We need the wall that parts a carrier's dry battery bay from the wet bay behind it. It also helps to keep the welded steel hull square.

Measure from the hull's centre line and the inside of its floor. The hull is 550 mm wide inside, and the deck's underside is 275 mm up. The wall is welded to floor, sides and deck.

Five cables cross in straight lines, 235 mm up. Those at +105, +150, -104 and -149 mm are 9 mm thick and use M20 glands. The one at -194 mm is 5 mm thick and uses an M16 gland. The battery bay also needs an M12 membrane vent, clear of the battery's handles, which reach 204 mm up. The wet side sees splashed mud and rain. The carrier is over its mass target. We build 20 a year.

The wall has to seal, take glands and hold a rectangle in shape. It carries no point load, so thin sheet will do. I use 1.5 mm mild steel, which welds to the hull and weighs about 1.8 kg; 3 mm would double that on a carrier that is already too heavy.

It is a plain 550 x 275 mm rectangle, so floor, sides and deck all meet a straight edge for welding. Laser cutting makes the outline and every hole in one go, with no tool to pay for at 20 a year.

The gland holes are 20.2 and 16.2 mm, which is 0.2 mm over the threads, so the glands' sealing faces sit centred. I put the vent's 12.2 mm hole in the same row, at +60 mm. There its centre is 31 mm above the battery's handles, high above any water on the wet bay's floor, and 45 mm from the nearest gland's centre, which leaves room for both nuts.

The model, in CadQuery:

```python
"""Bulkhead, the front one of the hull's two, seen from the wet bay behind it.
x runs right from the hull's centre line and y runs up; the inside of the hull's floor is at y = 180."""

import cadquery as cq

HULL_X = 278
HULL_Z = 178
DECK_Z = 455
SIDE_T = 3
TUB_T = 2
BULKHEAD_T = 1.5
HULL_IN = HULL_X - SIDE_T
FLOOR_Z = HULL_Z + TUB_T
GLAND_Z = 415
WAYS = {"plus": (105, 9), "minus": (150, 9), "ram": (-59, 9), "48 V": (-104, 9), "24 V": (-149, 9), "12 V": (-194, 5)}  # x and diameter of each cable, in a gland of its own
GLANDS = {9: ("Cable gland", 20), 5: ("Small gland", 16)}  # for each cable's diameter, with the thread
VENT_AT = (60, 415)


def ways_through(bulkhead):
    """x of each gland, with its name and thread. The actuator's lead passes the rear bulkhead only."""
    return [(x, *GLANDS[d]) for name, (x, d) in WAYS.items() if name != "ram" or bulkhead == "rear"]


which = "front"

plate = (
    cq.Workplane("XY")
    .moveTo(0, (FLOOR_Z + DECK_Z) / 2)
    .rect(2 * HULL_IN, DECK_Z - FLOOR_Z)
)
for x, _, d in ways_through(which):
    plate = plate.moveTo(x, GLAND_Z).circle((d + 0.2) / 2)
plate = plate.moveTo(*VENT_AT).circle(12.2 / 2).extrude(BULKHEAD_T)

result = plate
```
